Dust must stay out of a lunar rover's body where its aluminium lid meets the nylon rim. The two grow differently with heat, so the joint has to slide. Positions are from the lid's middle.

- Lid: 170 × 245 mm, corners rounded by 6 mm.
- Rim opening: 153 × 228 mm, corners rounded by 7 mm.
- Stops hold the gap between lid and rim at 0.8 mm.
- Eight lid pegs, 5 mm across, pass through at (±79, ±116.5) and (±80, ±32) mm.
- At each peg the rim widens to a block, flush with its top and 15 mm long, that reaches 6.3 mm inward from the peg's centre.
- Under each peg the rim has a slot that, with its chamfer, reaches 4 mm from the peg's centre. It shifts by up to 0.8 mm.
- The lid is opened for service and the seal must stay on it.
- Three a year, -40 to +80 °C, vacuum.

Rubber would grip the rim and fight the sliding. Felt slides, stops dust and needs no pressure-tight fit, as the body only has to keep grains out.

The sheet is 1 mm thick, and the 0.8 mm gap squeezes it by a fifth. It is cut by laser in one piece, so there are no joints at the corners, and it is bonded to the lid.

The outside follows the lid and the inside follows the rim's opening, which gives a band 8.5 mm wide. At the four side pegs that band isn't enough: only 0.9 mm of felt would be left inside each hole. There the felt swells to a round pad of 5 mm radius. It leaves 2.4 mm of felt round each 5.2 mm hole, and still covers the slot below when that has shifted, as 4 + 0.8 = 4.8 mm.

The model, in FreeCAD:

```python
"""Lid gasket. Felt as cut; squeezed by a fifth, it keeps the dust out and lets the rim slide."""

import FreeCAD as App
import Part
from FreeCAD import Vector

BODY_W = 175
BODY_L = 250
BODY_R = 7
RIM_W = 11
LID_W = 170
LID_L = 245
LID_R = 6
GASKET_T = 1
PEG_D = 5
LID_SCREWS = [(sx * x, sy * y) for x, y in ((79, 116.5), (80, 32)) for sx in (1, -1) for sy in (1, -1)]


def rounded_plate(w, l, r):
    plate = Part.makeBox(w, l, GASKET_T, Vector(-w / 2, -l / 2, -GASKET_T))
    corners = [e for e in plate.Edges if e.BoundBox.ZLength > GASKET_T / 2]
    return plate.makeFillet(r, corners)


def screw_discs(r):
    return [Part.makeCylinder(r, GASKET_T, Vector(x, y, -GASKET_T)) for x, y in LID_SCREWS]


opening = rounded_plate(BODY_W - 2 * RIM_W, BODY_L - 2 * RIM_W, BODY_R)
opening = opening.cut(screw_discs(PEG_D))

gasket = rounded_plate(LID_W, LID_L, LID_R)
gasket = gasket.cut(opening)
gasket = gasket.cut(screw_discs(PEG_D / 2 + 0.1))

result = gasket.removeSplitter()
Part.show(result)
```
